This is the outer skin of one hull of a survey catamaran, two hulls a boat, four a year. Each hull floats 5.4 kg and should keep about 20 mm of side dry. It can be up to 1,200 mm long. A foam core, cut to suit your shape, is bonded inside and carries the skin from 40 mm aft of the stem to 12 mm ahead of the transom; a flat deck closes the top.

A thruster hangs under the keel, centred 120 mm ahead of the transom. Its flange is 84 mm long and 68 wide and needs a flat, level seat. Four M4 screws pass through the skin there, 68 mm apart lengthwise and 52 across, into a block 92 mm long and 76 wide that is bonded inside. It pushes 23 N, 57 mm below the keel, which drives the stern down. Fresh water, sun, the odd stone.

The stern needs lift, so the hull stays 78 mm deep from amidships aft, and the keel flat widens to 92 mm, which seats both the flange and the block inside. Forward it narrows to a 12 mm stem, 40 mm deep. At 1,075 mm long and 134 wide it holds about 8 litres against the 5.4 it must displace.

Four hulls a year suit vacuum forming: one ASA sheet, 2 mm thick, over a plug with the keel up, then trimmed at the sheer. ASA stands the sun. The sides, stem and transom lean 4 degrees, the sides a little less right at the stem, so that the skin leaves the plug. The transom's edges are rounded to about 4 mm outside, so the sheet isn't drawn thin over a sharp corner. The stem's edges are rounded to 2 mm on the plug, 3.4 mm outside; 1.5 mm outside, about the skin's own thickness, would leave the plug sharp there. Square forward corners on the deck would foul this rounding, so the deck's designer is asked to round them to 2 mm where it sits inside the skin.

The sheet stretches to about 1.4 mm, which is enough with foam bonded behind it. The first 40 mm of the bow and the transom have none, so a hard knock can crack them; the water then stops at the bonded core, after less than 0.1 litre. The four 4.5 mm screw holes are drilled afterwards in a jig.

The model, in build123d:

```python
"""Hull shell, keel down. x runs aft, from 25 at the stem to 1100 at the transom; z = 0 is the deck's top, 0.2 above the skin's edge, and the keel lies at -78."""

import functools
import math
from build123d import *

CUT = Mode.SUBTRACT
m4_clear = 4.5
stem_x, transom_x = 25, 1100
skin, sheer_drop = 1.4, 0.2
hull_draft = 4  # of sides, stem and transom
keel_aft = 78
hull_rows = [  # x, half beam, depth, half width of the keel flat; deep and full aft, to keep the sterns dry with payload and thrust
    (stem_x, 6, 40, 2.5), (110, 22, 57, 3), (195, 38, 66, 4), (300, 54, 72, 8), (480, 67, 76, 22), (640, 67, keel_aft, 36), (880, 66, keel_aft, 46), (transom_x, 61, keel_aft, 46)]
bilge_fullness, stem_r, transom_r = 0.75, 2, 3  # radii on the plug; the skin adds its thickness outside
nozzle_x = 960
mount_middle = 20
mount_screws = [(i * 34, j * 26) for i in (-1, 1) for j in (-1, 1)]  # from the flange's middle


def disc(d, z0, z1, at=((0, 0),), on=Plane.XY, mode=Mode.ADD):
    with BuildSketch(on.offset(z0)) as outline:
        with Locations(*at):
            Circle(d / 2)
    extrude(outline.sketch, z1 - z0, dir=on.z_dir, mode=mode)


def bore(d, z0, z1, at=((0, 0),), on=Plane.XY):
    disc(d, z0, z1, at, on, CUT)


def hull_row(x):
    """Half beam, depth and keel flat at x, on fair curves through the rows."""
    k = min(max(sum(row[0] <= x for row in hull_rows) - 1, 0), len(hull_rows) - 2)
    a, b = hull_rows[k], hull_rows[k + 1]
    h, t = b[0] - a[0], (x - a[0]) / (b[0] - a[0])

    def slope(j, i):
        p, q = ((hull_rows[n + 1][i] - hull_rows[n][i]) / (hull_rows[n + 1][0] - hull_rows[n][0]) for n in (max(j - 1, 0), min(j, len(hull_rows) - 2)))
        return 2 * p * q / (p + q) if p * q > 0 else 0

    return [(1 + 2 * t) * (1 - t) ** 2 * a[i] + t * (1 - t) ** 2 * h * slope(k, i) + t * t * (3 - 2 * t) * b[i] + t * t * (t - 1) * h * slope(k + 1, i) for i in (1, 2, 3)]


def hull_section(x, inset, top, land):
    """A station, inset from the outside: flared sides, round bilges and a keel flat. With land, so much of each side stands upright."""
    half, depth, flat = hull_row(x)
    lift = inset * math.hypot(1, hull_row(x + 1)[1] - depth)
    draft = math.tan(math.radians(hull_draft))
    rake = draft * (1 - 2 * (x - stem_x) / (transom_x - stem_x))
    lean, rise = min(draft, (half - flat) / depth / 2), 0 if land else top
    shoulder, floor = bilge_fullness * depth - 0.4 * lift, flat + bilge_fullness * (half - lean * depth - flat) - inset * (1 - 0.6 * half / depth)
    poles = [(half - inset + lean * rise, rise), (half - inset - lean * shoulder, -shoulder), (floor, lift - depth), (flat - inset * (1 - half / depth) ** 3, lift - depth)]
    sides = [Edge.make_bezier(*[(x - rake * z, way * y, z) for y, z in poles]) for way in (1, -1)]
    edges = [Edge.make_line(sides[0] @ 1, sides[1] @ 1)]
    if land:
        sides = [side.trim(land / side.length, 1) for side in sides]
        tops = [Vector(x - rake * top, (side @ 0).Y, top) for side in sides]
        edges += [Edge.make_line(point, side @ 0) for point, side in zip(tops, sides)]
    else:
        tops = [side @ 0 for side in sides]
    return Wire([*sides, *edges, Edge.make_line(*tops)])


@functools.cache
def hull_body(inset=0, top=0, stations=26):
    nose_r = stem_r + skin - inset
    first, last = stem_x + inset + nose_r, transom_x - inset
    with BuildPart() as body:
        loft([Face(hull_section(first + (last - first) * k / (stations - 1), inset, top, 0)) for k in range(stations)])
        transom = body.faces().sort_by(Axis.X)[-1]
        fillet(transom.edges().sort_by(Axis.Z)[:-1], transom_r + skin - inset)
        # The stem is too narrow at the keel for a fillet, so stations along a quarter circle round its edges
        loft([Face(hull_section(first - nose_r * math.cos(a), inset + nose_r * (1 - math.sin(a)), top, 0)) for a in map(math.radians, range(0, 91, 15))], ruled=True)
    return body.part


with BuildPart() as shell:
    add(hull_body(0, -sheer_drop))
    add(hull_body(skin, 1), mode=CUT)
    bore(m4_clear, -keel_aft - 1, -keel_aft + skin + 1, [(nozzle_x + mount_middle + x, y) for x, y in mount_screws])

result = shell.part
```
